Body for a small glue valve, carried under a cartridge and above a needle. Origin: where the vertical glue line crosses the horizontal axis of the valve's core; x along the core, z up.

A ceramic sleeve, 12 outside with a 3 mm cross port, is glued in from x −24 to 8. The core inside ends at x 8.4. The vane actuator sits against a face at x −24, with M3 screws at y ±8.5, z −8.5, reaching 6 mm in.

From above comes a G1/4 nipple: 6.5 long under its collar, the first 2 mm a neck of 11.2 with a 1.5 mm O-ring. From below comes an M6 nipple: 6.5 long, the first 1.5 mm a neck of 4.6 with a 1 mm O-ring. The blind end of the core must be openable for bleeding, by an M4 x 5 screw with a 0.8 washer.

Silicone at 4 bar, 6 at most. The valve travels with the tool, so keep it light. 300 a year.

Four openings meet in one small block, so it is milled from 6061 bar from three sides, with the bleed port tapped in a jig. The block is 37 x 28 x 30, light enough to ride with the tool, and black anodised.

Height follows from the stack. Above the core's axis come 6 mm of sleeve radius, 0.8 of web, 2.2 of drill run-out and 8 for the G1/4 nipple: 17 in all. Below, 13 leaves a 7 mm wall for the M6 thread. The thin web is backed by the glued sleeve and pierced only by the 3 mm passage.

The sleeve's bore is reamed 12 as far as x 8, and its pilot hole ends at x 8.6, 0.2 beyond the core's end. From there an M4 port runs out to the end face at x 13.

Both O-rings sit in counterbores, 13.6 and 6.2 in diameter, which squeeze them about 20%. Each mouth opens in a 20° cone with rounded edges, so the thread doesn't drive the ring over a sharp corner.

The model, in OpenSCAD:

```openscad
// Valve body.

$fn = 96;

eps = 0.01;

LEAD_IN = 0.3;
PITCH = 0.5;  // ISO 261, M3
G14_D = 13.16;
// an O-ring's room: its length, and what it adds to a diameter; for cords of 1.5 and 1
SEAL_L = 2;
SEAL_ROOM = 2.4;
SMALL_SEAL_L = 1.5;
SMALL_SEAL_ROOM = 1.6;
// ISO 3601-2 lead-in of these rooms: its length, and the radii at its mouth and foot
SEAL_LEAD = 0.9;
SMALL_SEAL_LEAD = 0.6;
LEAD_ANGLE = 20;
LEAD_R = [0.2, 0.5];
VALVE_X = [-24, 13];
VALVE_W = 28;
VALVE_H = [-13, 17];
VALVE_CORNER = 4;
VALVE_EDGE = 1.5;
SLEEVE_D = 12;
SLEEVE_X = [-24, 8];
PASSAGE = 3;
INLET_DEEP = 8;
ACTUATOR_L = 17;
ACTUATOR_SCREW = 8.5;
ACTUATOR_SCREW_D = 3;
ACTUATOR_SCREW_L = 20;
PURGE_SCREW_D = 4;
NIPPLE_THREAD = 6;
NIPPLE_NECK = NIPPLE_THREAD - 1.4;

INLET_GLAND = round((G14_D - 2 + SEAL_ROOM) * 10) / 10;
OUTLET_GLAND = NIPPLE_NECK + SMALL_SEAL_ROOM;
INLET_CORE = 11.8;
INLET_FLOOR = VALVE_H[1] - INLET_DEEP - 2.2;
SLEEVE_CORE = SLEEVE_D - 0.2;
SLEEVE_FLOOR = SLEEVE_X[1] + 0.6;
ACTUATOR_TAP = ceil(ACTUATOR_SCREW_L - (ACTUATOR_L - 3) + 1.5 * PITCH);

// A round cutter between two heights.
module bore(d, span) {
    translate([0, 0, span[0]]) cylinder(d = d, h = span[1] - span[0]);
}

// A blind tapped hole that goes up from the origin, with its pilot and drill point.
module tapped(d, depth, pitch) {
    r = d / 2;
    core = (d - pitch) / 2;
    drilled = depth + 2 * pitch;
    rotate_extrude()
        polygon([[0, -eps], [r, -eps], [r, depth], [core, depth],
                 [core, drilled], [0, drilled + 0.6 * core]]);
}

// An O-ring's room that goes up from the origin; a cone with both edges rounded eases the ring in.
module seal_room(d, length, long) {
    r = d / 2;
    turn = 90 - LEAD_ANGLE;
    mouth = r + long * tan(LEAD_ANGLE);
    rim = mouth + LEAD_R[0] * tan(turn / 2);
    foot = long + LEAD_R[1] * tan(LEAD_ANGLE / 2);
    steps = 8;
    rotate_extrude()
        polygon(concat(
            [[0, -eps], [rim, -eps]],
            [for (i = [0 : steps]) let (a = turn * i / steps)
                [rim - LEAD_R[0] * sin(a), LEAD_R[0] * (1 - cos(a))]],
            [for (i = [0 : steps]) let (a = turn + LEAD_ANGLE * i / steps)
                [r + LEAD_R[1] * (1 - sin(a)), foot - LEAD_R[1] * cos(a)]],
            [[r, length], [0, length]]
        ));
}

// The body seen from above, drawn in by so much on all sides but the left.
module outline(inset = 0) {
    x0 = VALVE_X[0] - inset;
    x1 = VALVE_X[1];
    y = VALVE_W / 2;
    offset(delta = -inset)
        polygon([[x0, -y], [x1 - VALVE_CORNER, -y], [x1, -y + VALVE_CORNER],
                 [x1, y - VALVE_CORNER], [x1 - VALVE_CORNER, y], [x0, y]]);
}

module block() {
    height = VALVE_H[1] - VALVE_H[0];
    hull() {
        translate([0, 0, VALVE_H[0]])
            linear_extrude(height) outline(VALVE_EDGE);
        translate([0, 0, VALVE_H[0] + VALVE_EDGE])
            linear_extrude(height - 2 * VALVE_EDGE) outline();
    }
}

module sleeve_bore() {
    r = SLEEVE_D / 2;
    deep = SLEEVE_X[1] - VALVE_X[0];
    floor_deep = SLEEVE_FLOOR - VALVE_X[0];
    translate([VALVE_X[0], 0, 0]) rotate([0, 90, 0])
        rotate_extrude()
            polygon([[0, -eps], [r + LEAD_IN + eps, -eps], [r, LEAD_IN], [r, deep],
                     [SLEEVE_CORE / 2, deep], [SLEEVE_CORE / 2, floor_deep], [0, floor_deep]]);
}

difference() {
    block();

    // inlet
    translate([0, 0, VALVE_H[1]]) rotate([180, 0, 0])
        seal_room(INLET_GLAND, SEAL_L, SEAL_LEAD);
    bore(G14_D, [VALVE_H[1] - INLET_DEEP, VALVE_H[1] + eps]);
    bore(INLET_CORE, [INLET_FLOOR, VALVE_H[1] - INLET_DEEP + eps]);
    bore(PASSAGE, [0, INLET_FLOOR + eps]);

    sleeve_bore();

    // outlet
    translate([0, 0, VALVE_H[0]])
        seal_room(OUTLET_GLAND, SMALL_SEAL_L, SMALL_SEAL_LEAD);
    bore(NIPPLE_THREAD, [VALVE_H[0] - eps, -SLEEVE_D / 2 + 1]);

    // actuator screws
    for (s = [-1, 1])
        translate([VALVE_X[0], s * ACTUATOR_SCREW, -ACTUATOR_SCREW]) rotate([0, 90, 0])
            tapped(ACTUATOR_SCREW_D, ACTUATOR_TAP, PITCH);

    // purge screw
    rotate([0, 90, 0])
        bore(PURGE_SCREW_D, [SLEEVE_FLOOR - eps, VALVE_X[1] + eps]);
}
```
